Base of a 2U rack server: it carries everything, 27 kg, between slide rails. 50,000 a year, indoors, 35 °C. From the middle (x), rack posts' face (y, rearward) and underside (z), mm:

- Covers: y −15 to 738, underside z 86.
- Rails: 6 thick in a 450 opening, below z 60; studs y 70/330/500, z 30.
- Lid: 4 mm pins, x ±222 to ±218.5, y 172/302/499/705, z 79.5; drops in 8 rearward, slides forward.
- Pillars (x,y): (±190,277/447) (−2,277/447) (−200,520) (−20,570) (140,570) (−55,690) (185,700) (−72,452) (64,452) (36,690) (−113.5,550) (±68.7,180).
- Fan cage toes 1×6: y 205, x 0/±68.7/±137.4/±206.1, pushed 60 N along y.
- Drive cage: floor (0/±144,10/89), sides y 55/95, z 19/68.
- Ears: y 12/32, z 24/62; their faces, y −27 to 0, reach in to x ±219.5.
- Front cover: y 120/150, z 79.
- Card holders, right: y 496/520/593/675, z 68.
- Cables 24×9: y 140, z 64.
- Air covers rest at z 82.5: y 191–264, 403–426.
- Rear drives' guide: (−119,666).

The rails want a narrow body and the lid's pins sit far out, so the section is a U, 430 wide, whose walls step out to ledges 443 wide with a lip down to z 72. The lip carries the pins' slots and stiffens the long edge.

I use 1 mm galvanised steel from a progressive die, since 50,000 a year pays for one. If two rail studs took all 265 N, each 4 mm hole would see 33 MPa.

Each lid slot opens at the top, slopes down and ends in a level run 4.45 high, so the pin drops in, is drawn down and is then held. The ledge and lip are cut away where the air covers rest, leaving the wall's edge at 82.5 as their seat. Both also stop at y 2, clear of the ears' faces.

Floor slots of 1.6 × 6.2 take the fan cage's toes, with only 0.2 of play along the push. Pillars and studs are pressed into plain holes. The six floor rivets are countersunk, so the underside stays flat. So are the drive cage's four lower side rivets, y 55/95, z 19, because they lie behind the rails: domed heads stand 1.8 proud and leave the rail's sheet only 0.2 of the 2 mm under the studs' heads, so the rails can't hook on. These holes are countersunk from outside, 4.5 to 3.1, and take the same flush rivets as the floor. The upper four, z 68, sit above the rails and keep plain holes and domed heads. The rear drives' guide is lanced from the floor itself.

The model, in build123d:

```python
"""Tub."""

from build123d import *

T = 1
SIDES = (-1, 1)
CUT = Mode.SUBTRACT
HALF, LEDGE, RIM, LIP = 215, 221.5, 86, 72  # half widths of tub and ledges; top of the ledge, foot of its lip
FRONT = -15
PANEL = 722
REAR = 738
CAGE_RIVETS = [(x, y) for x in (-144, 0, 144) for y in (10, 89)]
NOTCH = 82.5  # floor of the notches that carry the baffle and the end covers
SIDE_RIVETS, SKIRT_RIVETS = [(y, 13.5) for y in (55, 95)], [(y, 79) for y in (120, 150)]  # y, and distance from the drive bays' floor or roof; y, z
LID_STUDS = (172, 302, 499, 705)
STUD_Z = 79.5
LID_TRAVEL = 8
RAIL_STUDS, RAIL_Z = (70, 330, 500), 30  # for the maker's own slide rails
CABLE_PORT = (140, 64)
FACE_Z = 43
EAR_RIVETS = [(y, FACE_Z + s * 19) for y in (12, 32) for s in SIDES]
BAY_H = 76
BAY_Z = 43.5
MOUTH = -8
REAR_X = -118.95
FAN_PITCH = 68.7
FAN_FRONT = 190
FAN_REAR = 265
DIVIDER_XS = [FAN_PITCH * (i - 3) for i in range(7)]
FAN_FEET = [(s * FAN_PITCH, FAN_FRONT - 10) for s in SIDES]
TOE_Y, TOE_W = FAN_FRONT + 15, 6  # the dividers' toes stand in slots of the floor and take the pull of the lid's latch
HOLDER_AT = (-113.5, 574)
HOLDER_FOOT = -24
BOARD_SCREWS = [(x, y) for x in (-190, -2, 190) for y in (277, 447)] + [(-200, 520), (-20, 570), (140, 570), (-55, 690), (185, 700),
                                                                      (-72, 452), (64, 452), (36, 690)]
HOLDER_SCREW = (HOLDER_AT[0], HOLDER_AT[1] + HOLDER_FOOT)
BAFFLE_TABS = (403, 426)
CARD_CLIP, CARD_BAR = (508, 40), (634, 98)  # y and length of the RAID card's holders
CARD_SCREWS = [(y + s * (l / 2 - 8), 68) for y, l in (CARD_CLIP, CARD_BAR) for s in SIDES]
WAYS = {"X": Vector(1, 0, 0), "Y": Vector(0, 1, 0), "Z": Vector(0, 0, 1)}
FORMS = []  # the forms pressed into the sheet pieces built so far, for their dies


def plane(axis, at):
    """The sketch plane across an axis. Sketches on X are in (y, z), on Y in (x, z), on Z in (x, y)."""
    return {"X": Plane.YZ.offset(at), "Y": Plane.XZ.offset(-at), "Z": Plane.XY.offset(at)}[axis]


def push(sketch, axis, length, draft=0, mode=Mode.ADD):
    """Extrudes a sketch along an axis; a draft narrows it on the way."""
    faces = [f if f.normal_at().dot(WAYS[axis]) > 0 else -f for f in sketch.sketch.faces()]
    body = extrude(faces, abs(length), taper=draft, mode=Mode.PRIVATE)
    add(body if length > 0 else body.mirror(Plane(faces[0])), mode=mode)


def block(x0, x1, y0, y1, z0, z1, r=0, draft=0, mode=Mode.ADD):
    with BuildSketch(plane("Z", z0)) as sketch, Locations(((x0 + x1) / 2, (y0 + y1) / 2)):
        RectangleRounded(abs(x1 - x0), abs(y1 - y0), r) if r else Rectangle(abs(x1 - x0), abs(y1 - y0))
    push(sketch, "Z", z1 - z0, draft, mode)


def prism(axis, points, start, end, r=0, draft=0, mode=Mode.ADD):
    with BuildSketch(plane(axis, start)) as sketch:
        with BuildLine():
            FilletPolyline(points, radius=r, close=True) if r else Polyline(points, close=True)
        make_face()
    push(sketch, axis, end - start, draft, mode)


def rounds(axis, places, d, start, end, draft=0, mode=Mode.ADD):
    with BuildSketch(plane(axis, start)) as sketch, Locations(places):
        Circle(d / 2)
    push(sketch, axis, end - start, draft, mode)


def holes(axis, places, d, start, end, draft=0):
    rounds(axis, places, d, start, end, draft, CUT)


def slots(axis, places, u, v, start, end, r=0.5):
    with BuildSketch(plane(axis, start)) as sketch, Locations(places):
        RectangleRounded(u, v, r)
    push(sketch, axis, end - start, mode=CUT)


def folded(axis, points, start, end, t=T, r=1):
    """Sheet whose middle runs through the points, bent at an inside radius of r thicknesses."""
    with BuildSketch(plane(axis, start)) as sketch:
        with BuildLine():
            FilletPolyline(points, radius=(r + 0.5) * t)
        trace(line_width=t)
    push(sketch, axis, end - start)


def turned(*outline):
    """A round piece from its half section (radius, z)."""
    with BuildPart() as piece:
        with BuildSketch(Plane.XZ):
            Polygon(*outline, align=None)
        revolve(axis=Axis.Z)
    return piece.part


def pressed(places, way, along, raised, hollow, **tool):
    """Presses a form into a sheet at each place; it stands on that face and rises along 'way'."""
    sites = [Plane(at, along, way) if along else Plane(at, z_dir=way) for at in places]
    if raised:
        add([site * raised for site in sites])
    add([site * hollow for site in sites], mode=CUT)
    FORMS.extend({"site": site, **tool} for site in sites)


def bridge(places, way, l=56, w=2, h=3.5):
    """A drive guide, lanced along y."""
    with BuildPart() as hump:
        prism("Y", [(-l / 2, 0), (l / 2, 0), (l / 2 - h, h), (h - l / 2, h)], -w / 2, w / 2)
    pressed(places, way, (0, 1, 0), hump.part, Pos(0, 0, -T) * hump.part, form="bridge", l=l, w=w, h=h)


def countersink(places, way, d, hole, t=T):
    cone = turned((0, 0), (d / 2, 0), (hole / 2, (hole - d) / 2), (hole / 2, -t), (0, -t))
    pressed(places, way, None, None, cone, form="countersink", d=d, hole=hole)


UP = (0, 0, 1)
DOWN = (0, 0, -1)
WALL_RIVETS = [(y, BAY_Z + s * (BAY_H / 2 - z)) for s in SIDES for y, z in SIDE_RIVETS]

side = [(LEDGE - T / 2, LIP), (LEDGE - T / 2, RIM - T / 2), (HALF - T / 2, RIM - T / 2), (HALF - T / 2, T / 2)]
end = LID_TRAVEL + 2  # a stud of the lid drops in here, and is drawn down as it slides forward
slot = [(-2, -2.3), (end, -2.3), (end, 2.5), (end + 1.5, 4), (end + 1.5, 7), (4.6, 7), (4.6, 3.4), (1.6, 2.15), (-2, 2.15)]
with BuildPart() as tub:
    folded("Y", [(-x, z) for x, z in side] + side[::-1], FRONT, REAR)
    for y0, y1 in ((FRONT, 2), (FAN_FRONT + T, FAN_REAR - T), BAFFLE_TABS):
        block(-LEDGE, LEDGE, y0, y1, NOTCH, RIM, mode=CUT)
        for s in SIDES:
            block(s * (HALF + T), s * LEDGE, y0, y1, LIP, NOTCH, mode=CUT)
    for s in SIDES:
        block(s * (HALF + 2.5), s * LEDGE, FRONT, 2, LIP, RIM, mode=CUT)
        for y in LID_STUDS:
            prism("X", [(y + u, STUD_Z + v) for u, v in slot], s * (HALF + 2.5), s * LEDGE, mode=CUT)
        holes("X", SKIRT_RIVETS, 3.1, s * (LEDGE - T), s * LEDGE)
        countersink([(s * HALF, y, z) for y, z in WALL_RIVETS[:2]], (s, 0, 0), 4.5, 3.1, 2 * T)  # the lower ones lie behind the slide rails; cut well past the wall
    holes("X", EAR_RIVETS + WALL_RIVETS[2:], 3.1, -HALF, HALF)
    holes("X", CARD_SCREWS, 3.2, HALF - T, HALF)
    holes("X", [(y, RAIL_Z) for y in RAIL_STUDS], 4, -HALF, HALF)
    slots("X", [CABLE_PORT], 24, 9, -HALF, HALF, 3)
    holes("Z", [*BOARD_SCREWS, HOLDER_SCREW, *FAN_FEET], 4.2, 0, T)
    slots("Z", [(x, TOE_Y) for x in DIVIDER_XS], T + 0.6, TOE_W + 0.2, 0, T, 0.3)
    countersink([(x, y, 0) for x, y in CAGE_RIVETS], DOWN, 4.5, 3.1)
    bridge([(REAR_X, PANEL + MOUTH - 48, T)], UP)

result = tub.part
```
